- Carries a drone's rotor in two ball bearings. Datum: shaft axis, z = 0 on the motor's mounting face, z up.
- Bearings: 6001, 12 mm bore. The lower one starts at z = -1.5 and the upper one ends at z = 35.5; a spacer fills the gap between them. Inner rings are 17.1 mm outside.
- Motor bell: 12 mm bore, from z = 38 to 45, fixed on the shaft.
- Rotor hub: 12.1 mm bore, z = 45 to 50, screwed to the bell, which gives it the torque.
- A 15 mm washer under an M5 x 10 screw closes each end of the stack.
- Fixed lip above the upper bearing: 24.5 mm bore.
- Load: 179 N upward from the hub, at up to 4,450 rpm.
- Pesticide drift and washing; 2,400 needed yearly.

Hub and bell are screwed together, so this shaft carries lift and holds the line, but no drive torque. Stainless 303 turns easily and needs no coating on its bearing seats.

It is 12 mm along the bearings, with a 16 mm collar from z = 35.5 to 38. The collar rests on the upper inner ring, clear of the seal and of the fixed lip, and sets the bell's height. Above it the shaft grows to 12.02 mm, which presses into the bell.

Both ends stop 0.3 mm short of the bearing's and the hub's faces. Otherwise the washers would bottom on the shaft and clamp nothing. Each end is tapped M5, 11 mm deep, which takes the whole screw. The wall round the thread is 3.5 mm, and 179 N over its 93 mm2 is only 2 MPa.

The model, in build123d:

```python
"""Motor shaft."""

import math
from build123d import *

PITCH = {3: 0.5, 4: 0.7, 5: 0.8}
LEAD_IN = 0.5
SPIGOT_H = 1.5
POST_H = 37
POST_LIP = 1.5
BEARING_BORE = 12
BELL_Z = 38
BELL_TOP = 45
SHAFT_COLLAR_D, SHAFT_TAP, SHAFT_DRILL, SHAFT_SHORT = 16, 11, 14, 0.3
PRESS = 0.02
HUB_WEB = 5
BASE = (Align.CENTER, Align.CENTER, Align.MIN)
UP, DOWN = (0, 0, 1), (0, 0, -1)


def tan(degrees):
    return math.tan(math.radians(degrees))


def outline(points, plane=Plane.XY):
    """A face through corners (x, y), or (x, y, radius) where they are rounded."""
    with BuildSketch(plane) as face:
        Polygon(*(p[:2] for p in points), align=None)
        for x, y, *radius in points:
            if radius:
                fillet(face.vertices().sort_by_distance((x, y, 0))[0], radius[0])
    return face.sketch


def turned(profile, mode=Mode.ADD):
    """Revolves corners (r, z) about z."""
    revolve(outline(profile, Plane.XZ), Axis.Z, mode=mode)


def peg(at, along, d, length, draft=0, mode=Mode.ADD):
    """A round boss from a point; draft narrows it toward its end."""
    with Locations(Plane(at, z_dir=along)):
        if draft:
            Cone(d / 2, d / 2 - length * tan(draft), length, align=BASE, mode=mode)
        else:
            Cylinder(d / 2, length, align=BASE, mode=mode)


def hole(at, along, d, depth, draft=0):
    peg(at, along, d, depth, draft, Mode.SUBTRACT)


def tapped(at, along, d, depth, drill_depth, pitch=None):
    hole(at, along, d, depth)
    hole(at, along, d - (pitch or PITCH[d]), drill_depth)


SHAFT_FOOT, SHAFT_HEAD = SHAFT_SHORT - SPIGOT_H, BELL_TOP + HUB_WEB - SHAFT_SHORT
SHAFT_OUTSIDE = [(BEARING_BORE / 2 - LEAD_IN, SHAFT_FOOT), (BEARING_BORE / 2, SHAFT_FOOT + LEAD_IN), (BEARING_BORE / 2, POST_H - POST_LIP), (SHAFT_COLLAR_D / 2, POST_H - POST_LIP),
                 (SHAFT_COLLAR_D / 2, BELL_Z), (BEARING_BORE / 2 + PRESS / 2, BELL_Z), (BEARING_BORE / 2 + PRESS / 2, SHAFT_HEAD - LEAD_IN), (BEARING_BORE / 2 - LEAD_IN, SHAFT_HEAD)]

with BuildPart() as shaft:
    turned([(0, SHAFT_FOOT), *SHAFT_OUTSIDE, (0, SHAFT_HEAD)])
    tapped((0, 0, SHAFT_FOOT), UP, 5, SHAFT_TAP, SHAFT_DRILL)
    tapped((0, 0, SHAFT_HEAD), DOWN, 5, SHAFT_TAP, SHAFT_DRILL)

result = shaft.part
```
